Please design the floor plate of a small classroom robot that pupils build with a screwdriver. Datum: middle of the axle, x across, y rearward.

- Side plates, 6 thick per side, start at x = ±27. Their slots take 3 mm sheet, 8 long at y = ±14. At floor level they run from y = -38 to 32.5.
- M2 x 12 screws enter from x = ±33 at y = -29.5 and 27.5; their 4 mm nuts bear at x = ±23.1.
- Uprights, 3 thick, stand centred on x = ±21, with tabs 16 long at y = -15 and 8 long at y = 16.
- A front strip, 3 thick, has its back at y = -33.4. Its tab is 17 wide, with barbs 18 across below the floor, their ramps at 30° to the pull. It must click in and pull out by hand, under 10 N.
- An 8 mm pen's tip passes at y = 1.2.
- A sensor needs two M3 screws, 8 apart, at y = -22.

10,000 a year.

Every plate here meets the floor at right angles, so one flat profile does the job: 3 mm acrylic, laser-cut. Slots are 3.2 wide, with relieved corners. Tabs of 5.8 reach through both side plates, and stand proud by 0.1 at most, where both sheets are at their thinnest. T-slots keep the nuts from turning, so a screwdriver is enough.

The strip needs a spring, and the sheet can supply it. Two arms, 2.2 wide and free for 21.4 behind the strip, stand 17.2 apart. The 18 mm barbs bend each by 0.4. Nominal strain is 3 x 2.2 x 0.4 / (2 x 21.4²) = 0.3%, and the side force about 1 N per arm. On the barbs' 30° ramps, with dry friction as high as 0.8, the pull is 2 x 1 x (0.58 + 0.8) / (1 - 0.58 x 0.8), about 5 N, so it stays under 10 N.

A straight front edge at y = -38 would leave only 1.5 of sheet ahead of the strip's slot. Bowing it forward by 3.2 leaves 4.7 in the middle. The pen's tip gets a 12 mm hole and the sensor two of 3.2.

The part in build123d (millimetres):

```python
"""Base. x and y run from the middle of the axle; z = 0 is the underside, 20.2 below the axle.

AXLE_Z and BASE_Z count from the soles of the side plates' front feet.
"""

import math
from build123d import *

SHEET = 3  # chassis and wheels: extruded acrylic to ISO 7823-2, 2.85 to 3.15, which every slot takes
PLAY = 0.2  # in tab and slot joints
RELIEF = 0.5  # radius in the corners of slots
LEAD_IN = 0.5  # chamfer on tabs and slot mouths
M2_CLEAR = 2.2
M3_CLEAR = 3.2
WHEEL_D = 56
AXLE_Z = 26.7  # the wheels reach below the feet, so that they always carry
INNER_X = 27  # inside face of the side plates
OUTER_X = INNER_X + SHEET
SIDE_X = OUTER_X + SHEET
LEAN = 14  # of the nose, the boards, the servos and the pen
NOSE = 32.7  # from the axle, square to the nose
TOE_R = 5
BASE_Z = 6.5
BASE_Y = (-38, 32.5)
BOW = 3.2  # of the front edge, which leaves 4.7 of sheet before the strip
SIDE_SCREW_Y = (-29.5, 27.5)
SIDE_SCREW_Z = BASE_Z + SHEET / 2
SIDE_TAB_Y = (-14, 14)
TAB = 8  # length of a tab
SENSOR_PITCH, SENSOR_Y = 8, -22  # two M3 holes under the nose for the optional line sensor
NIB_HOLE = 12  # the pen's cone passes freely
ARM_W, ARM_ROOT_Y, ARM_SLIT = 2.2, -12, 1.5  # two sprung arms that catch the strip's barbs
ARM_END = 1  # between an arm's tip and the front of the slot
NUT_X = 23.1  # the face of a T-slot that its nut bears on
NUT_ROOM = 2.2  # along the screw
STRIP_Y = -33.4  # its back
STRIP_TAB = (18, 5)  # over the barbs
BARB = 0.5
STRIP_NECK = STRIP_TAB[0] - 2 * BARB
UPRIGHT_X = 19.5  # inside face
UPRIGHT_TABS = [(-15, 2 * TAB), (16, TAB)]  # place and length
SIDE_SCREW_L = 12
NUT_AF = 4


def tan(degrees):
    return math.tan(math.radians(degrees))


def cos(degrees):
    return math.cos(math.radians(degrees))


def sin(degrees):
    return math.sin(math.radians(degrees))


def nose(z, inset=0, lean=LEAN):
    """The point at height z on the side plates' front edge."""
    return (z - AXLE_Z) * tan(lean) - (NOSE - inset) / cos(lean), z


def slot(length):
    """The slot for a tab of this length, with relieved corners."""
    with BuildSketch() as sketch:
        Rectangle(length + PLAY, SHEET + PLAY)
        with GridLocations(length + PLAY, SHEET + PLAY - 2 * RELIEF, 2, 2):
            Circle(RELIEF)
    return sketch.sketch


def tab(length, depth):
    """A tab that hangs from y = 0, with a lead-in at its tip."""
    with BuildSketch() as sketch:
        Rectangle(length, depth, align=(Align.CENTER, Align.MAX))
        chamfer(sketch.vertices().group_by(Axis.Y)[0], LEAD_IN)
    return sketch.sketch


def t_slots(head_x):
    """The two T-slots across a plate, for M2 screws whose heads bear head_x from the middle, and for their nuts."""
    with BuildSketch() as sketch:
        with GridLocations(2 * NUT_X - NUT_ROOM, 0, 2, 1):
            Rectangle(NUT_ROOM, NUT_AF + PLAY / 2)
        with GridLocations(2 * head_x - SIDE_SCREW_L, 0, 2, 1):
            SlotCenterToCenter(SIDE_SCREW_L, M2_CLEAR)
    return sketch.sketch


TOE = (-nose(0)[0] - TOE_R / tan(45 - LEAN / 2), AXLE_Z - TOE_R)  # the toe's centre: ahead of the axle, and below it
PITCH = math.degrees(math.asin((WHEEL_D / 2 - TOE_R) / math.hypot(*TOE)) - math.atan2(TOE[1], TOE[0]))
PEN_Y = WHEEL_D / 2 * sin(LEAN - PITCH)  # so far behind the axle, the leaning pen meets the paper midway between the wheels
NIB_Y = PEN_Y / cos(LEAN) - (AXLE_Z - SIDE_SCREW_Z) * tan(LEAN)  # where it passes the base

arm_x = (STRIP_NECK + PLAY + ARM_W) / 2
slot_front = STRIP_Y - SHEET - PLAY / 2
with BuildPart() as base:
    with BuildSketch():
        with BuildLine():
            Polyline((INNER_X, BASE_Y[0]), (INNER_X, BASE_Y[1]), (-INNER_X, BASE_Y[1]), (-INNER_X, BASE_Y[0]))
            ThreePointArc((-INNER_X, BASE_Y[0]), (0, BASE_Y[0] - BOW), (INNER_X, BASE_Y[0]))
        make_face()
        with Locations(*[Location((side * INNER_X, y), side * 90) for side in (-1, 1) for y in SIDE_TAB_Y]):
            add(tab(TAB, 2 * SHEET - PLAY))
    extrude(amount=SHEET)
    with BuildSketch():  # for the side screws, their nuts and the uprights
        with Locations(*[(0, y) for y in SIDE_SCREW_Y]):
            add(t_slots(SIDE_X))
        for y, length in UPRIGHT_TABS:
            with Locations(*[Location((side * (UPRIGHT_X + SHEET / 2), y), 90) for side in (-1, 1)]):
                add(slot(length))
    extrude(amount=SHEET, mode=Mode.SUBTRACT)
    with BuildSketch() as catch:  # the strip's slot, whose two ends are the tips of the sprung arms
        with Locations((0, slot_front)):
            Rectangle(2 * (arm_x + ARM_SLIT) + ARM_W, SHEET + PLAY, align=(Align.CENTER, Align.MIN))
        fillet(catch.vertices().group_by(Axis.Y)[0], RELIEF)
        with Locations(*[(side * arm_x, (STRIP_Y + ARM_ROOT_Y) / 2) for side in (-1, 1)]):
            with GridLocations(ARM_W + ARM_SLIT, 0, 2, 1):
                SlotCenterToCenter(ARM_ROOT_Y - STRIP_Y, ARM_SLIT, rotation=90)
        with Locations(*[(side * arm_x, slot_front + ARM_END) for side in (-1, 1)]):
            Rectangle(ARM_W, SHEET, align=(Align.CENTER, Align.MIN), mode=Mode.SUBTRACT)
    extrude(amount=SHEET, mode=Mode.SUBTRACT)
    with Locations((0, NIB_Y, SHEET)):
        Hole(NIB_HOLE / 2)
    with Locations((0, SENSOR_Y, SHEET)):
        with GridLocations(SENSOR_PITCH, 0, 2, 1):
            Hole(M3_CLEAR / 2)

result = base.part
```
